A micro servo swings the scoop of a classroom robot. This part carries the servo and the scoop's idle pivot. Datum: x rearward from the lift axis, y to the right from the robot's middle, z up from the tops of two spacers.

- **Spacers:** M3 threads at x 13, y ±26.
- **Servo:** on its side, output to the left at x 0, z 8. Body 12.2 mm high, from x -6.1 to 16.4; its foot is at y 1. The flange's rear face is at y -14, with 2.2 mm holes at x -8.75 and 19.05, z 8.
- **Pivot:** at x 0, z 8. An M3 press nut with a 4.2 mm spigot, 0.9 mm long, seats at y 32.7 from the right.
- **Room:** two 6 mm posts at x 23.5, y ±19; in front of and above the axis the scoop's back wall sweeps past, 21 mm from it. On the servo's output turns the scoop's drive disc, 19 mm across, from y -30 to -27, so its rim reaches down to z -1.5; its 8 mm hub ends at y -25, and the scoop's left arm swings just beyond y -30.

Servo stall is 0.12 N m and the scoop weighs 0.7 N loaded. 3,000 a year.

The servo and the idle pivot must share one axis, so one piece holds both. At this volume I cut it from 1.5 mm 5052 aluminium and bend it, with no mould to pay for.

A flat shelf lies on the spacers. Three flanges bend up from it: two narrow tabs for the servo's ears and one wide ear for the press nut, all with their holes 8 mm up. The bends have a 1.5 mm inside radius, and slots beside them keep the sheet from tearing.

The tabs are tapped M2, so the servo goes on with two screws and no nuts. At stall each screw carries 0.12 / 0.0278 = 4.3 N in shear, light work for M2, and the sheet gives it almost four turns of thread.

The servo's body clears the shelf by 0.4 mm, so the tabs alone set its position. The holes in the flanges are finished in a jig after bending, because bending errors would otherwise put the pivot off the servo's axis. Tumbling and black anodising finish it.

CAD program (FreeCAD, mm):

```python
"""Servo bracket."""

import FreeCAD as App
import Part
from FreeCAD import Vector
from math import cos, radians, sin, tan

SIDES = (-1, 1)
M3_CLEAR = 3.4
TYRE_D = 43
AXLE_Z = TYRE_D / 2
MOTOR_H = 12
BED_T = 1
DECK = AXLE_Z - MOTOR_H / 2 - BED_T
SPACER_X = -43.5
SPACER_Y = 26
SPACER_L = 15
SERVO_L = 22.5
SERVO_W = 12.2
SERVO_FOOT_Y = 1
SERVO_DECK = 15
FLANGE_HOLES = 27.8
SERVO_MID = (SERVO_L - SERVO_W) / 2
SHEET, BEND_R = 1.5, 1.5
BEND_OUT = BEND_R + SHEET
LIFT_X = -56.5
LIFT_Z = 37.5
SHELF_Z = DECK + SPACER_L
TAB_Y = SERVO_FOOT_Y - SERVO_DECK
SERVO_TAB_W, SERVO_TAB_H, RELIEF_W = 4.5, 13, 1.5
SHELF_FRONT, SHELF_REAR, SHELF_LEFT, LUG_Y = -5, 17.5, -21, -5
EAR_Y = 32.7
EAR_R = 6.3
EAR_REAR = 7.3
EAR_SHOULDER = 3.5
CLINCH_HOLE = 4.2
SHELF_SLOTS_Y, SHELF_SLOT_X, SHELF_SLOT_L = (7, 16, 24), 3.5, 10
SLOT_W = 3


def polar(r, angle):
    return r * cos(radians(angle)), r * sin(radians(angle))


def rounded_outline(*corners):
    """A face through corners (x, y) or (x, y, radius).

    A radius of 0 marks a point on an arc between the two corners beside it.
    """
    points = [Vector(c[0], c[1], 0) for c in corners]
    arcs = []
    for i, corner in enumerate(corners):
        before, p, after = points[i - 1], points[i], points[(i + 1) % len(points)]
        if len(corner) == 2:
            arcs.append((p, p, p))
        elif corner[2] == 0:
            arcs.append((before, p, after))
        else:
            radius = corner[2]
            u = (before - p).normalize()
            v = (after - p).normalize()
            half = u.getAngle(v) / 2
            reach = radius / tan(half)
            middle = (u + v).normalize() * (radius / sin(half) - radius)
            arcs.append((p + u * reach, p + middle, p + v * reach))
    edges = []
    for i, (start, middle, end) in enumerate(arcs):
        if start.distanceToPoint(end) > 1e-6:
            edges.append(Part.Arc(start, middle, end).toShape())
        following = arcs[(i + 1) % len(arcs)][0]
        if end.distanceToPoint(following) > 1e-6:
            edges.append(Part.LineSegment(end, following).toShape())
    return Part.Face(Part.Wire(edges))


def bend_section(centre, start):
    """A quarter bend of the sheet about centre, from the angle start."""
    def at(r, angle):
        x, y = polar(r, angle)
        return centre[0] + x, centre[1] + y

    return rounded_outline(at(BEND_OUT, start), at(BEND_OUT, start + 45) + (0,), at(BEND_OUT, start + 90),
                           at(BEND_R, start + 90), at(BEND_R, start + 45) + (0,), at(BEND_R, start))


def on_xz(face, y):
    """Stand a face up in X and Z, at y."""
    return face.transformed(App.Placement(Vector(0, y, 0), App.Rotation(Vector(1, 0, 0), 90)).toMatrix())


def on_yz(face, x):
    """Stand a face up in Y and Z, at x."""
    return face.transformed(App.Placement(Vector(x, 0, 0), App.Rotation(Vector(1, 1, 1), 120)).toMatrix())


SERVO_HOLES_X = [SERVO_MID + side * FLANGE_HOLES / 2 for side in SIDES]
SHELF_HOLES = [(SPACER_X - LIFT_X, side * SPACER_Y) for side in SIDES]
PIVOT_H = LIFT_Z - SHELF_Z


def bracket_shelf():
    """The flat part of the servo bracket; X counts from the lift axis."""
    (front, rear), w = SERVO_HOLES_X, SERVO_TAB_W / 2
    tab_root, ear_root, (lug_x, lug_y), lug_r = TAB_Y + BEND_OUT, EAR_Y - BEND_OUT, SHELF_HOLES[0], 3.5
    relief_r = RELIEF_W / 2
    lug_rear = rear - w - RELIEF_W
    lug_top = lug_y + (lug_r ** 2 - (lug_rear - lug_x) ** 2) ** 0.5
    shelf = rounded_outline(
        (front - w, tab_root), (front + w, tab_root),
        (front + w, tab_root + 0.5), (SHELF_FRONT - relief_r, tab_root + 0.5 + relief_r, 0), (SHELF_FRONT, tab_root + 0.5),
        (SHELF_FRONT, SHELF_LEFT, 2), (lug_x - lug_r, SHELF_LEFT, 1),
        (lug_x - lug_r, lug_y), (lug_x, lug_y - lug_r, 0), (lug_rear, lug_top),
        (lug_rear, tab_root + 0.5), (lug_rear + relief_r, tab_root + 0.5 + relief_r, 0), (rear - w, tab_root + 0.5),
        (rear - w, tab_root), (rear + w, tab_root), (rear + w, LUG_Y, 2), (SHELF_REAR, LUG_Y, 1),
        (SHELF_REAR, ear_root + 0.5, 2), (EAR_REAR + RELIEF_W, ear_root + 0.5, 1),
        (EAR_REAR + RELIEF_W, ear_root - 0.5), (EAR_REAR + relief_r, ear_root - 0.5 - relief_r, 0), (EAR_REAR, ear_root - 0.5),
        (EAR_REAR, ear_root), (-EAR_R, ear_root), (-EAR_R, ear_root - 1),
        (SHELF_FRONT, ear_root - 2.5, 1), (SHELF_FRONT, LUG_Y, 1), (front - w, LUG_Y, 2),
    ).extrude(Vector(0, 0, SHEET))
    r = SLOT_W / 2
    left, right = SHELF_SLOT_X - SHELF_SLOT_L / 2, SHELF_SLOT_X + SHELF_SLOT_L / 2
    for y in SHELF_SLOTS_Y:
        slot = rounded_outline((left + r, y - r), (right - r, y - r), (right, y, 0),
                               (right - r, y + r), (left + r, y + r), (left, y, 0))
        shelf = shelf.cut(slot.extrude(Vector(0, 0, SHEET)))
    for x, y in SHELF_HOLES:
        shelf = shelf.cut(Part.makeCylinder(M3_CLEAR / 2, SHEET, Vector(x, y, 0)))
    return shelf


def bracket_ear():
    """The idle ear above its bend, in X and Z."""
    crown = 58
    pivot = Vector(0, PIVOT_H, 0)
    shoulder = Vector(EAR_REAR, PIVOT_H + EAR_SHOULDER - 0.7, 0)
    top = pivot + Vector(*polar(EAR_R, crown), 0)
    # the shoulder line cuts the round just below the crown point
    along = (shoulder - top).normalize()
    meet = top - along * (2 * (top - pivot).dot(along))
    return rounded_outline((-EAR_R, BEND_OUT), (EAR_REAR, BEND_OUT), (shoulder.x, shoulder.y, 1),
                           (meet.x, meet.y), (0, PIVOT_H + EAR_R, 0), (-EAR_R, PIVOT_H))


def bracket_tab(x):
    w = SERVO_TAB_W / 2
    return rounded_outline((x - w, BEND_OUT), (x + w, BEND_OUT), (x + w, SERVO_TAB_H, 1.5), (x - w, SERVO_TAB_H, 1.5))


ear_bend = on_yz(bend_section((EAR_Y - BEND_OUT, BEND_OUT), 270), -EAR_R).extrude(Vector(EAR_R + EAR_REAR, 0, 0))
ear = on_xz(bracket_ear(), EAR_Y).extrude(Vector(0, -SHEET, 0))
ear = ear.cut(Part.makeCylinder(CLINCH_HOLE / 2, SHEET, Vector(0, EAR_Y, PIVOT_H), Vector(0, -1, 0)))
parts = [ear_bend, ear]
for x in SERVO_HOLES_X:
    tab_bend = on_yz(bend_section((TAB_Y + BEND_OUT, BEND_OUT), 180), x - SERVO_TAB_W / 2)
    parts.append(tab_bend.extrude(Vector(SERVO_TAB_W, 0, 0)))
    tab = on_xz(bracket_tab(x), TAB_Y).extrude(Vector(0, SHEET, 0))
    parts.append(tab.cut(Part.makeCylinder(2 / 2, SHEET, Vector(x, TAB_Y, PIVOT_H), Vector(0, 1, 0))))  # tapped M2

result = bracket_shelf().multiFuse(parts).removeSplitter()
Part.show(result)
```
